- Diagonal in the lattice base of a subsea frame.
- It joins two parallel chords whose facing flat walls are 640 mm apart. Its ends are offset by 400 mm along the chords, so it leans 32 degrees from square.
- Chords are 80 mm wide square steel tube; both ends are joined permanently.
- Axial load: 50 kN, push or pull. This is one truss's share of a 9 t frame that lands at twice its weight.
- Sea pressure: 300 bar at 3,000 m, salt water.
- 56 a year.

Push, pull and outside pressure all suit a round tube. I take 40 × 3 mm S355, which has 349 mm² of steel: 50 kN gives 143 MPa. Over its 755 mm length it would buckle only at about 218 kN with pinned ends, so yield comes first.

A round tube this small can stay sealed. At 300 bar its hoop stress is 30 × 40 / (2 × 3) = 200 MPa, below yield. It therefore needs no flood holes, and the welds close it.

Both chord walls are flat and parallel, so both ends get the same 32 degree mitre. One saw setting cuts every piece, and no end has to be coped to a curve. The welds run round each end on the chord's flat face. At eight of a frame's 28 braces that depends on the lower chord's 11 mm flood hole: at the usual 120 mm from the chord's inner end, its edge comes within 1 mm of the brace's foot and leaves the weld no room. I have asked the chord's designer to put this one hole 100 mm from the end. That leaves 21 mm beside the foot, and at least 14 mm beside the post that stands on the chord's end. These eight braces are welded only to chords with the hole at 100 mm; the brace itself stays the same.

The model, in build123d:

```python
"""Brace."""

import math
from build123d import *

COLD_CORNER, HOT_CORNER, HOT_WALL = 2, 1.5, 8  # outside radius of hollow sections, in walls; from that wall on they are hot-finished
FLOOD_D, FLOOD_AT = 11, 120  # holes near both ends let the sea into each square member, which depth would crush; the lower chords need their inner one at 100, clear of the brace's weld
CHORD = (80, 80, 5)
BRACE = (40, 3)
INNER_X = 860
OUTER_X = 1580
BAY = OUTER_X - INNER_X - CHORD[0]  # clear width and height between chords
BRACE_ANGLE = 32
DOWN = (Align.CENTER, Align.CENTER, Align.MAX)
SIDES = (-1, 1)


def polar(r, degrees):
    return r * math.cos(math.radians(degrees)), r * math.sin(math.radians(degrees))


def facing(point, normal, x=None):
    return Plane(point, x_dir=x, z_dir=normal).location


def drilled(places, d, depth):
    with Locations(*places):
        Cylinder(d / 2, depth, align=DOWN, mode=Mode.SUBTRACT)


def tube_corner(wall):
    return wall * (COLD_CORNER if wall < HOT_WALL else HOT_CORNER)


def tube_section(section, plane=Plane.XY):
    """Square (w, h, wall) or round (d, wall) tube."""
    with BuildSketch(plane) as sketch:
        if len(section) == 3:
            w, h, wall = section
            RectangleRounded(w, h, tube_corner(wall))
            RectangleRounded(w - 2 * wall, h - 2 * wall, tube_corner(wall) - wall, mode=Mode.SUBTRACT)
        else:
            Circle(section[0] / 2)
            Circle(section[0] / 2 - section[1], mode=Mode.SUBTRACT)
    return sketch.sketch


def slant(gap, degrees):
    return gap / math.cos(math.radians(degrees))


section = BRACE
length = slant(BAY, BRACE_ANGLE)
mitre = BRACE_ANGLE
flooded = True

with BuildPart() as tube:
    extrude(tube_section(section), amount=length / 2 + (section[0] if mitre else 0), both=True)
    for end in SIDES if mitre else ():
        x, z = polar(end, 90 + mitre)
        split(bisect_by=Plane((0, 0, end * length / 2), z_dir=(x, 0, z)), keep=Keep.BOTTOM)
    if flooded and len(section) == 3:
        drilled([facing((0, section[1] / 2, end * (length / 2 - FLOOD_AT)), (0, 1, 0)) for end in SIDES], FLOOD_D, section[1])

result = tube.part
```
